- Carries the moving end of an upright cable chain beside a gantry's ram, and lets the leads cross into the ram. 60 a year.
- Datum: x = 0 on the heads of the ram's rivet nuts, 1 mm off its side, negative away from it; y backward from the chain's mounting plane less 6.35 mm; z upward.
- The ram has a 30 mm cable hole at y = 27, z = 23, and M5 rivet nuts at y = 28 and 50, z = -32 and -54.
- The chain is 92 mm wide, centred at x = -115. Its end bracket is screwed on from behind, at y = 6.35, by two M6 at x = -89 and -141, z = 39.
- From a pivot at z = 85 the chain rises, up to 0.8 m straight. Its links run 1 mm behind the mounting plane.
- An M8 earth screw is wanted near the leads.
- Chain and leads weigh 2 kg; a hard stop gives 90 N down or 130 N along the beam.

Three faces are needed: one on the ram, one in front of the chain's bracket, and a floor between them. One piece of 6.35 mm S355MC, laser-cut and folded twice, gives all three.

The tab folds down from the floor. The rivet nuts are below the cable hole, so the leads pass over the floor and straight into the ram. In a hard stop 130 N sideways, some 0.5 m up, pulls each upper M5 with about 1.3 kN, as the tab bears on the nuts' heads alone; that is little for the screw. The sheet is weaker: across the two upper holes 35 mm of the tab's width is left, and 69 N m bends it to about 290 MPa. S235 yields at 235, and a tab of it could stay bent after a hard stop; so the steel is S355MC, which yields at 355. The folds, 8 mm in radius inside, are wide enough for it.

The upright folds up and is 104 mm wide, 6 mm more than the chain on each side. It rises to 315 mm, far above the M6 threads, to back the first four links. They run 1 mm behind it and can't lean forward.

At 6.35 mm the sheet takes the M6 threads and the M8 earth thread directly, with no nuts. The earth screw sits on the floor at x = -70, beside the leads.

CAD program (CadQuery, mm):

```python
"""Chain hanger. Its tab lies on x = 0."""

import cadquery as cq


def grid(xs, ys):
    return [(x, y) for x in xs for y in ys]


def both(size):
    return (-size, size)


T_COVER = 1.52
T_BRACKET = 3.04
T_ARM = 4.76
T_LIGHT = 6.35
BEND_R = {T_COVER: 2, T_BRACKET: 4, T_ARM: 6, T_LIGHT: 8}
CLEAR = {4: 4.5, 5: 5.5, 6: 6.6, 8: 9, 10: 11, 12: 12.5, 16: 17.5}
RIVET_HEAD = (10, 1)
RAM_X = 36
RAM = 139.7
END_SCREW_X = 46
END_SCREWS = grid((END_SCREW_X,), both(26))
Z_CHAIN_TO = 1200
Z_CHAIN_X = -150
HANGER_Z, HANGER_H, HANGER_X, HANGER_D, HANGER_TAB, HANGER_TAB_Y = 1115, 315, (-167, -63), 62, 66, 16
HANGER_SCREWS, HANGER_EARTH = grid((28, 50), (-32, -54)), (-70, 50)
HANGER_TAPS = [(Z_CHAIN_X - RAM_X + RAM / 2 + RIVET_HEAD[1] + y, Z_CHAIN_TO - HANGER_Z - x) for x, y in END_SCREWS]


def holes(points, d, depth, plane="XY", offset=0):
    """Round holes from a plane, along its normal."""
    return cq.Workplane(plane).workplane(offset=offset).pushPoints(points).circle(d / 2).extrude(depth)


def bend(sheet, outer, inner, t):
    """Round a sheet's fold, given the middles of its outer and inner edges."""
    return (
        sheet.edges(cq.selectors.NearestToPointSelector(outer)).fillet(BEND_R[t] + t)
        .edges(cq.selectors.NearestToPointSelector(inner)).fillet(BEND_R[t])
    )


t = T_LIGHT  # S355MC: in S235 a hard stop could leave the tab bent at its upper holes

back = (
    cq.Workplane("YZ", origin=(HANGER_X[0], 0, 0))
    .polyline([(0, HANGER_H), (0, 0), (HANGER_D, 0), (HANGER_D, t), (t, t), (t, HANGER_H)])
    .close()
    .extrude(HANGER_X[1] - HANGER_X[0])
)
x_mid = sum(HANGER_X) / 2
back = bend(back, (x_mid, 0, 0), (x_mid, t, t), t)

tab = (
    cq.Workplane("XZ", origin=(0, HANGER_D, 0))
    .polyline([(0, -HANGER_TAB), (0, t), (HANGER_X[1], t), (HANGER_X[1], 0), (-t, 0), (-t, -HANGER_TAB)])
    .close()
    .extrude(HANGER_D - HANGER_TAB_Y)
)
y_mid = (HANGER_TAB_Y + HANGER_D) / 2
tab = bend(tab, (0, y_mid, t), (-t, y_mid, 0), t)

hanger = (
    back.union(tab)
    .cut(holes(HANGER_SCREWS, CLEAR[5], t, "YZ", -t))
    .cut(holes(HANGER_TAPS, 6, t, "XZ", -t))
    .cut(holes([HANGER_EARTH], 8, t))
)

result = hanger
```
